- Keeps a spraying drone's tank from lifting off its rails, and is worked by a finger, often gloved.
- Datum: an upright pivot under the middle of a 30 mm wide rail, at the rail's underside.
- The pivot is a 5 mm sleeve, 6 mm long. Two soft washers, 14 mm across and 1.2 mm thick, go on it with the catch and should each be squeezed to 1 mm, so that the catch stays where it is put.
- The tank's side is 32 mm inboard of the pivot. It has a groove 12 mm deep, from 6 mm below to 7 mm above the datum.
- Turned open, the catch must leave the tank free to rise.
- If the drone rolls over, each catch holds 85 N.
- Wet and dirty; 1,200 a year.

A turn-button is the least that does this: one flat piece, no spring, nothing to lose in a field. The 6 mm sleeve less two squeezed washers leaves 4 mm for the catch, so it is cut by laser from 4 mm 6061 plate, tumbled to take off the sharp edges, and anodised.

The long end reaches 42 mm from the pivot, 10 mm into the groove, with 2 mm to spare at the bottom. The short end is 20 mm long and stands 5 mm out past the rail, where a finger finds it.

It is 18 mm wide. Turned along the rail it reaches only 9 mm inboard, so it hides under the rail and clears the tank.

The hole is the weakest place: 85 N x 42 mm over 34 mm³ is 105 MPa, well under what this alloy bears.

CAD program (OpenSCAD, mm):

```openscad
// Tank catch. A turn-button under the rail; its long end swings into the tank's groove.
// The pivot is the z axis. The catch's upper face lies on z = 0, 1 mm under the rail; z points down and x outboard

$fn = 96;

CATCH_SPAN = [-42, 20];
CATCH_W = 18;
CATCH_T = 4;
CATCH_R = 7;
EYELET_D = 5;
eps = 0.01;

// A rectangle with round corners.
module outline(xs, width, radius) {
    offset(r = radius)
        translate([xs[0] + radius, -width / 2 + radius])
            square([xs[1] - xs[0] - 2 * radius, width - 2 * radius]);
}

difference() {
    linear_extrude(CATCH_T)
        outline(CATCH_SPAN, CATCH_W, CATCH_R);
    translate([0, 0, -eps])
        cylinder(d = EYELET_D + 0.3, h = CATCH_T + 2 * eps);
}
```
